A motor's rotor core is two equal half stacks, each 20 mm long and made of 40 equally thick sheets that lock together by pegs. The rear half is turned over. This sheet starts each half stack.

- Shaft: 24.06 mm, knurled, pressed in
- Magnets: ten round each half, seated on a 42 mm circle, each spanning 33.3°; they need spacing while the bond cures
- The two halves' magnets must end up 3° apart
- Next sheet: five pegs, 1.51 mm across and 0.3 mm long, on a 16.5 mm radius, evenly spaced
- It must not lock to the stack made before it, and its outer face must lie flat on an end plate
- 200,000 a year

To part from the stack before it, this sheet can have no pegs. Where they would be half-sheared, five 1.5 mm holes are pierced right through. The next sheet's pegs press into them by 0.3 mm of the 0.5 mm thickness, so the outer face stays flat. It is stamped from M400-50A.

The bore is 24 mm, for 0.06 mm of grip on the knurl. Ten ribs, 0.8 mm wide and 0.6 mm high, stand on the 42 mm rim. The magnets leave about 1 mm between them, so each has roughly 0.1 mm of play at a rib.

Five 3 mm holes lie between the peg holes, on the same radius. The ribs stand 1.5° off the lines of these holes. When a half stack is turned over, the offset changes sides; pins through the holes of both halves then set the magnets 3° apart, without a second outline.

The model, in CadQuery:

```python
"""Rotor first lamination."""

import cadquery as cq

SHEET = 0.5
DIMPLE_D = 1.5
POLES, STAGGER, CORE_D, CORE_BORE = 10, 3, 42, 24
CORE_RIB_W, CORE_RIB_H, CORE_HOLES, CORE_HOLE_R, CORE_HOLE_D = 0.8, 0.6, 5, 16.5, 3


def rotor_sheet():
    """The ribs lie half the stagger off the holes. With the rear stack turned over, the press's pins pass through both and set the stagger."""
    rib = (
        cq.Workplane("XY")
        .box(2 * CORE_RIB_H, CORE_RIB_W, SHEET, centered=(True, True, False))
        .edges("|Z")
        .fillet(0.25)
        .val()
    )
    ribs = (  # ribs that space the magnets
        cq.Workplane("XY")
        .polarArray(CORE_D / 2, (360 / POLES - STAGGER) / 2, 360, POLES)
        .eachpoint(lambda loc: rib.moved(loc))
    )
    return (
        cq.Workplane("XY")
        .circle(CORE_D / 2)
        .extrude(SHEET)
        .union(ribs)
        .cut(cq.Workplane("XY").circle(CORE_BORE / 2).extrude(SHEET))
        .cut(
            cq.Workplane("XY")
            .polarArray(CORE_HOLE_R, 90, 360, CORE_HOLES)
            .circle(CORE_HOLE_D / 2)
            .extrude(SHEET)
        )
    )


dimples = (
    cq.Workplane("XY")
    .polarArray(CORE_HOLE_R, -90, 360, CORE_HOLES)
    .circle(DIMPLE_D / 2)
    .extrude(SHEET)
)

result = rotor_sheet().cut(dimples)
```
